A thief will drill through the 12 mm door plate of a safe to reach its lock. Design the shield that stops the drill, just behind that plate.

The datum is the lock's middle, seen from outside; x is to the right, z up. Cover the lock case (±30.5 by ±42.5), its bolt, 25 wide and reaching down to z = -53.5, and the tip of a 10 mm safety pin at x = 59, which can drop from z = -43.5 to -56.5. A 9 mm cable hole stays open at the centre.

Four M6 studs with 7.5 mm collars stand at x = ±37.5, z = ±33. Keep clear of a moving slide at x = -54, a post at z = -67, and the safety pin's bracket, which covers x = 49 to 69 from z = -42 upward. Another moving part passes 9 behind the door plate. 2,000 a year.

Hardness is the whole point, so the plate is O1 tool steel, 4 thick, hardened to about 60 HRC and blackened. Welding would soften it, so it hangs on the studs through four 8.5 mm holes, which clear their collars by 0.5 all round.

The outline follows what must be covered. The main field runs from x = -50 to 45 and from z = -63 to 53, which takes in the lock and its bolt with about 10 to spare below. A toe reaches out to x = 69 under the bracket and covers the safety pin's whole drop. Its upper edge at z = -43.5 stays 1.5 below the bracket.

That leaves 4 to the slide and 4 to the post, and 5 to the part that passes behind.

It is laser cut before hardening. All outer corners have a radius of 4, because sharp ones invite cracks in the quench. The only other opening is the 9 mm cable hole.

The model, in CadQuery:

```python
"""Hard plate. Shields the lock, its bolt and, with its toe, the safety pin's tip; the origin is the lock's middle, y is up (the brief's z) and z points out toward the door plate."""

import cadquery as cq

KEYPAD_X = 48
CONTROL_Z = 23
CABLE_D = 9
LOCK_L = 85
HARD_T, HARD_UP, HARD_DOWN = 4, 53, 63
MOUNT_W = 90
MOUNT_STUDS = (75, 66)
GATE_Z = CONTROL_Z - LOCK_L / 2 - 4
RELOCK_X = 107
RELOCK_Z = GATE_Z + 3
YOKE_W = 20

side, toe, instep = MOUNT_W / 2, RELOCK_X - KEYPAD_X + YOKE_W / 2, RELOCK_Z - CONTROL_Z
shield = (
    cq.Workplane("XY")
    .polyline([(-side - 5, -HARD_DOWN), (toe, -HARD_DOWN), (toe, instep), (side, instep), (side, HARD_UP), (-side - 5, HARD_UP)])
    .close()
    .extrude(HARD_T)
    .edges("|Z")
    .fillet(4)
    .faces(">Z")
    .workplane(origin=(0, 0, 0))
    .hole(CABLE_D)
    .rarray(*MOUNT_STUDS, 2, 2)
    .hole(2 * 4.25)
)

result = shield
```
